A foosball table's 6 mm playfield sags in the middle unless something carries it from below, and this part does so, running across the table between two side walls whose inner faces are 584 mm apart. Its top lies flat against the field's underside, which is the datum; one 4.8 mm tapping screw comes through each wall 14 mm below that face and enters the part by 26 mm, and the walls' lower edges are 132 mm below it. A hand pressing on the field can put 50 N on the middle of the span, indoors and out of sight, and 40,000 are needed a year.

A plain MDF strip is enough, ripped from 18 mm board and cut to 584 mm. It stands on edge, 30 mm deep. With 50 N at the middle, the bending stress is 50 × 584 / 4 / 2,700 = 2.7 MPa. The same strip laid flat would bend 2.8 times as far.

Each end has a 3.5 mm pilot hole, 30 mm deep, which gives the screw's point 4 mm of room. The hole is in the middle of the 18 mm thickness, with about 7 mm of board on each side, so the screw is less likely to split it.

One screw per end will do, because the flat top lies against the field and stops the strip from turning. Nobody sees it, so it stays unpainted.

The part in OpenSCAD (millimetres):

```openscad
// Brace.

$fn = 96;

WIDTH = 620;
PANEL_T = 18;
INNER_W = WIDTH - 2 * PANEL_T;
FIELD_UP = 138;
FIELD_T = 6;
BRACE_SCREW_UP = 118;
BRACE_H = 30;
PANEL_PILOT = [3.5, 30]; // diameter, depth

eps = 0.01;

module pilot(d, depth) {
    translate([0, 0, -eps])
        cylinder(d = d, h = depth + eps);
}

module brace() {
    difference() {
        translate([-PANEL_T / 2, -INNER_W / 2, -BRACE_H])
            cube([PANEL_T, INNER_W, BRACE_H]);

        for (s = [-1, 1])
            translate([0, s * INNER_W / 2, BRACE_SCREW_UP - FIELD_UP + FIELD_T])
                rotate([s * 90, 0, 0])
                    pilot(PANEL_PILOT[0], PANEL_PILOT[1]);
    }
}

brace();
```
